The top of an outer-rotor drone motor: it joins magnet ring, shaft and propeller. Datum: top face of the magnet ring, on the motor's axis; z up (mm).

- Magnet ring: 105 bore, 108 outside, bonded on; its magnets begin at z −6.
- Shaft: 12.02 over its press seat, with a 16 mm head bearing down at z 7.
- Upper bearing: its inner ring, 17 outside, supports the part at z −9.
- Propeller hub: sits at z 7, on four M4 screws at radius 12 that reach down to z 0.
- Fixed coils reach up to z −2.5, out to radius 48.5.
- Air must pass through to cool the coils, and water must drain.
- 132 N of lift, 5.8 N m of torque, up to 3,900 rpm.
- Spray and dust. Yearly need: 60,000.

Torque goes from the ring at the rim to the propeller at the centre, and air has to get through in between. That makes a spoked disc. At 60,000 a year it is die-cast in A380, with 4° of draft in the six windows.

The disc is 7 mm thick at the centre, enough for the four M4 threads, and thins to about 4 mm at the rim. Its flat underside clears the coils by 2.5 mm.

A spigot of 104.96 mm, 4.5 mm deep, centres the ring and stops short of the magnets. The bond has little to do: 5.8 N m at 52.5 mm radius is 110 N on more than 1,200 mm².

The hub reaches down to the bearing, so the shaft is gripped over about 15 mm. The bore is 12.00 mm for the 12.02 mm shaft. Spigot and shaft bore are turned in one chucking, because any offset between them would become imbalance and an uneven air gap.

CAD program (build123d, mm):

```python
"""Bell. The spoked top of the rotor, with a spigot for the magnet ring. The ring's top face, the brief's z 0, is at z 72 here."""

import math
from collections import namedtuple
from build123d import *

Drilled = namedtuple("Drilled", "at along d depth kind", defaults=["plain"])  # kind: plain, ream, tap, blind tap
DOWN = (0, 0, -1)
PITCH = {3: 0.5, 4: 0.7, 5: 0.8, 6: 1.0}
DRAFT = 1.0
BELL_D = 108
RING_Z, RING_BORE, BELL_TOP, BELL_NOSE, SPIGOT_Z, SPOKES = (46, 72), 105, 79, 63, 67.5, 6
SPIGOT_D = RING_BORE - 0.04
BEARING = (12, 28, 8)
PROP_BOLT_R = 12


def heading(angle):
    return Vector(math.cos(math.radians(angle)), math.sin(math.radians(angle)), 0)


def slope(degrees):
    return math.tan(math.radians(degrees))


def outline(corners, z=0.0, inset=0.0):
    """A face from anticlockwise corners (x, y, radius), drawn in by inset: one figure, or one for the side after each corner."""
    count = len(corners)
    insets = inset if isinstance(inset, list) else [inset] * count
    ways = [(Vector(b[:2]) - Vector(a[:2])).normalized() for a, b in zip(corners, corners[1:] + corners[:1])]
    turns = []
    for k, (x, y, radius) in enumerate(corners):
        a, b = ways[k - 1], ways[k]
        sine = a.cross(b).Z
        tip = Vector(x, y, z) + (b * insets[k - 1] - a * insets[k]) / sine
        half = abs(math.atan2(sine, a.dot(b))) / 2
        radius = radius and max(radius - math.copysign(1, sine) * min(insets[k - 1], insets[k]), 0.4)
        reach = radius * math.tan(half)
        turns.append((tip - a * reach, tip + (b - a).normalized() * (radius / math.cos(half) - radius), tip + b * reach) if radius else (tip,))
    edges = []
    for turn, following in zip(turns, turns[1:] + turns[:1]):
        if len(turn) == 3:
            edges.append(Edge.make_three_point_arc(*turn))
        edges.append(Edge.make_line(turn[-1], following[0]))
    return Face(Wire(edges))


def mirrored(half):
    """All corners of a shape that is symmetric about x, from those at +y."""
    return half + [(x, -y, r) for x, y, r in reversed(half) if y]


def drafted(corners, z0, z1, draft=DRAFT, inset=0.0, on=Plane.XY):
    """The two sections of a body that narrows from z0 to z1."""
    return [on * outline(corners, z0, inset), on * outline(corners, z1, inset + abs(z1 - z0) * slope(draft))]


def profile(points):
    """A half section to revolve about z, from (radius, z) or (radius, z, corner radius)."""
    return Plane.XZ * outline([(*p, 0)[:3] for p in points])


def rod(a, b, d):
    a, b = Vector(a), Vector(b)
    return Solid.make_cylinder(d / 2, (b - a).length, Plane(a, z_dir=b - a))


def bores(holes):
    """What drills and taps take away."""
    cuts = []
    for hole in holes:
        at, way = Vector(hole.at), Vector(hole.along)
        cuts.append(rod(at, at + way * hole.depth, hole.d))
        if hole.kind == "blind tap":
            cuts.append(rod(at + way * hole.depth, at + way * (hole.depth + 2 * PITCH[hole.d]), hole.d - PITCH[hole.d]))
    return cuts


def circle_of(radius, count=4, start=45):
    return [tuple(heading(start + 360 * k / count) * radius)[:2] for k in range(count)]


PROP_BOLTS = circle_of(PROP_BOLT_R)
BELL_HOLES = [Drilled((x, y, BELL_TOP), DOWN, 4, BELL_TOP - RING_Z[1], "tap") for x, y in PROP_BOLTS]
machined = True

spigot, bore, under = SPIGOT_D / 2, BEARING[0] / 2, RING_Z[1]
if machined:
    hub = [(bore + 0.5, BELL_TOP), (bore, BELL_TOP - 0.5), (bore, BELL_NOSE), (8.5, BELL_NOSE)]
    rim = [(spigot - 0.5, SPIGOT_Z), (spigot, SPIGOT_Z + 0.5), (spigot, under)]
else:
    hub = [(bore + 0.5, BELL_TOP), (bore - 0.4, BELL_TOP - 0.9), (bore - 0.8, under), (bore - 0.3, BELL_NOSE), (8.5, BELL_NOSE)]
    rim = [(spigot + 0.4, SPIGOT_Z), (spigot + 0.6, under)]
window = mirrored([(47.5, 0, 30), (43.5, 20, 4), (19.5, 6.4, 3)])
with BuildPart() as bell:
    revolve(profile([*hub, (9.4, under), (50, under), (50.4, SPIGOT_Z), *rim, (BELL_D / 2, under), (BELL_D / 2 - 0.15, under + 4, 1), (17, BELL_TOP)]), Axis.Z)
    with PolarLocations(0, SPOKES):
        add(loft(drafted(window, BELL_TOP, under, 4), ruled=True, mode=Mode.PRIVATE), mode=Mode.SUBTRACT)
    if machined:
        add(bores(BELL_HOLES), mode=Mode.SUBTRACT)

result = bell.part
```
